- Two breaker poles, 38.1 mm apart, must trip together. A falling lever turns the cam in its pole; a bar turns the partner's cam, which presses that pole's latch. One design serves both poles: 600,000 a year.
- Sizes are from the cam's axis; "down" is toward the load end.
- Bearings: 5.25 mm bores in walls 1.5 mm (in one pole 1.2 mm) and 3.2 mm thick, 8 mm apart, within a width of 12.7 mm. In the right pole, two dogs of the next pole's cam reach 1.5 mm into the bore of the 3.2 mm wall.
- Bar: 2.4 mm square steel, entering one cam from the left and the other from the right, without play. It crosses poles of opposite phase and must not be touchable from outside.
- Lever: 1.2 mm thick. Its corner swings down and back at 30.1 mm radius about a point 22.2 mm back, 26.9 mm up, pushing with up to 7 N. It should turn the cam about 8 degrees.
- Latch: top face 3.8 mm down, pivot 3.8 mm forward, solid to 13 mm back. Its edge, 25.5 mm behind that pivot, must drop 0.8 mm despite play.

The cam links two poles of opposite phase through a steel bar, so it has to insulate. I mould it in flame-retardant PBT with 30 % glass, which is also stiff enough to pass on a small rotation. Journals, finger and sockets all open along the axis, so the mould needs no slides.

The finger carries a round nose, 1.3 mm in radius and 9.3 mm behind the axis, for the lever. Below it a toe stops 0.15 mm above the latch. When the cam turns 8.3 degrees, the toe presses the latch down 1.2 mm at 13 mm from its pivot. At the edge that is 1.2 × 25.5 / 13 = 2.4 mm before play, against the 0.8 mm needed. The common trip is still to be tested.

Each end has a square socket, so the same cam suits the left and the right pole. A 1.2 mm web between the sockets stops the bar and closes it off from outside.

Eight small ribs leave 2.32 mm across each socket. The 2.4 mm bar crushes them and sits without play.

The part in CadQuery (millimetres):

```python
"""Outer trip cam. The falling lever presses its nose, and its toe presses the latch clear of the lever's tip.
The origin is on the cam's axis, in the middle of the pole's width, with X forward and Y up; LATCH_AT and CAM_AT
are measured from the case's back and load end. The journal in the 3.2 wall is short, to clear the dogs of the next pole's cam."""

import math

import cadquery as cq

PITCH = 12.7
COVER = 3.2
WALL, CORE_DRAFT = 1.5, 0.5
SIDE = PITCH / 2
SEAM, ROOM = SIDE - COVER, SIDE - WALL
INNER = ROOM - 0.2  # half width of what moves between the walls
LATCH_AT = cq.Vector(54, 33.8)
LATCH_T = 1.0
LATCH_TOP = LATCH_AT.y + LATCH_T / 2
CAM_AT = cq.Vector(50.2, 38.1)
CAM_D = 5.1
NOSE, NOSE_R, TOE, DOG, WEB = cq.Vector(-9.3, -0.3), 1.3, LATCH_TOP + 0.15 - CAM_AT.y, 1.5, 1.2
BAR = 2.4


def along(start, end, x):
    """The point at x on the line through two points."""
    return x, start[1] + (end[1] - start[1]) * (x - start[0]) / (end[0] - start[0])


# the finger's edges run a little way into the round nose
back, crown = (0, 1.2), (NOSE.x, NOSE.y + NOSE_R)
tip, toe = (NOSE.x - NOSE_R, NOSE.y), (NOSE.x - 1, TOE)
finger = (
    cq.Sketch()
    .polygon([
        back,
        along(back, crown, NOSE.x - 0.04),
        along(tip, toe, tip[0] + 0.009),
        toe,
        (NOSE.x + 0.9, TOE),
        (-6.4, -1.5),
        (0, -1.5),
        back,
    ])
    .vertices("<Y").fillet(0.6)
    .reset()
    .vertices(cq.selectors.NearestToPointSelector((-6.4, -1.5, 0))).fillet(1)
    .reset()
)

rib = BAR / 2 + 0.26
socket = (  # eight crush ribs take the play out of the bar
    cq.Sketch()
    .rect(BAR + 0.1, BAR + 0.1)
    .vertices().fillet(0.3)
    .reset()
    .push([(x, y) for x in (-rib, rib) for y in (-0.55, 0.55)]
          + [(x, y) for x in (-0.55, 0.55) for y in (-rib, rib)])
    .circle(0.3, mode="s")
    .reset()
)
mouth_shape = cq.Sketch().rect(2.8, 2.8).vertices().fillet(0.5).reset()

short = SIDE - DOG - 0.1
cam = (
    cq.Workplane("XY", origin=(0, 0, -SIDE + 0.05))
    .circle((CAM_D - 0.1) / 2)
    .extrude(short + SIDE - 0.05)
)

for side, depth in ((1, SEAM - 0.2), (-1, INNER)):
    narrowing = depth * math.tan(math.radians(CORE_DRAFT))
    half = cq.Workplane("XY").placeSketch(finger).extrude(side * depth, taper=CORE_DRAFT)
    for centre, radius in ((NOSE, NOSE_R), (cq.Vector(0, 0, 0), CAM_D / 2)):
        cone = cq.Solid.makeCone(radius, radius - narrowing, depth, centre, cq.Vector(0, 0, side))
        half = half.union(cq.Workplane(obj=cone))
    cam = cam.union(half)

for side in (-1, 1):
    cam = cam.cut(
        cq.Workplane("XY", origin=(0, 0, side * WEB / 2))
        .placeSketch(socket)
        .extrude(side * (SIDE - WEB / 2))
    )
for side, mouth in ((-1, SIDE), (1, short)):  # lead-in for the bar
    cam = cam.cut(
        cq.Workplane("XY", origin=(0, 0, side * mouth))
        .placeSketch(mouth_shape)
        .extrude(-side, taper=16)
    )

result = cam
```
